Each pole of a 125 A contactor is closed by one of these parts, which spans two fixed contacts and lifts off both. Sizes are from the middle of its underside.

- Carry 125 A for days in air at 56 °C.
- Hold a contact tip, 12 mm wide, 10 long and 2 thick, underneath at 17 mm to each side.
- When open, it rests on the floor of an iron U that also guides it. The channel is 8.5 mm wide and 12 mm long, with sides 4.5 mm high.
- A steel keeper, 16 x 13 mm, is fixed on top at the middle. It must not rest on the U's sides.
- In a short circuit a spring presses the middle down with 21 N and the iron adds an estimated 73 N; the tips bear both.
- At the ends, arc plates leave a space 16 mm wide, to 24 mm from the middle.
- 16,000 are needed each year.

Copper, because 125 A has to pass a waist that fits inside the iron. The waist is 8 mm wide, with 0.25 mm of play each side, and 4.76 mm thick: 125 / 38.1 = 3.3 A/mm².

The thickness also keeps the keeper 0.26 mm above the U's 4.5 mm sides. Thinner than 4.5 mm, the bridge would hang by its keeper instead of resting on the floor.

Beyond the iron the bridge widens to 13 mm. That gives each tip a 0.5 mm margin at its sides and leaves 1.5 mm to the arc plates. The shoulders start 7 mm from the middle, 1 mm past the iron's ends, and also keep the bridge from sliding lengthwise by more than 0.7 mm, so its ends stay within the arc plates' 24 mm. The 1 mm radius in the four inner corners needs that room: with the shoulders at 6.4 mm it would clear the corners of the iron by only 0.04 mm and cut the sideways play from 0.25 to 0.05 mm, and the bridge could jam. It is 46 mm long and ends 1 mm beyond the tips.

In a short circuit each tip bears 47 N, and the waist bends with 47 x 17 / 30.2 mm³ = 26 MPa, little even for copper softened by brazing.

A flat outline suits blanking from strip at 16,000 a year. Silver plating keeps the warm copper from oxidising.

The model, in FreeCAD:

```python
"""Contact bridge. Its shoulders stand astride the iron U."""

import FreeCAD as App
import Part
from FreeCAD import Vector

BRIDGE_L, BRIDGE_W, BRIDGE_T, BRIDGE_WAIST = 46, 13, 4.76, 8
TOWER_L = 12


def mirrored(points):
    return [(-x, y) for x, y in reversed(points) if x]


def both_sides(half):
    """A right-hand run of points and its mirror image."""
    return half + mirrored(half)


shoulder = TOWER_L / 2 + 1  # the radius in the inner corners starts level with the iron's ends
end = [(BRIDGE_WAIST / 2, shoulder), (BRIDGE_W / 2, shoulder), (BRIDGE_W / 2, BRIDGE_L / 2)]
points = [Vector(x, y, 0) for x, y in both_sides([(x, -y) for x, y in reversed(end)] + end)]
bridge = Part.Face(Part.makePolygon(points + points[:1])).extrude(Vector(0, 0, BRIDGE_T))
corners = [e for e in bridge.Edges if e.BoundBox.ZLength > BRIDGE_T / 2]
bridge = bridge.makeFillet(1, corners)

result = bridge
Part.show(result)
```
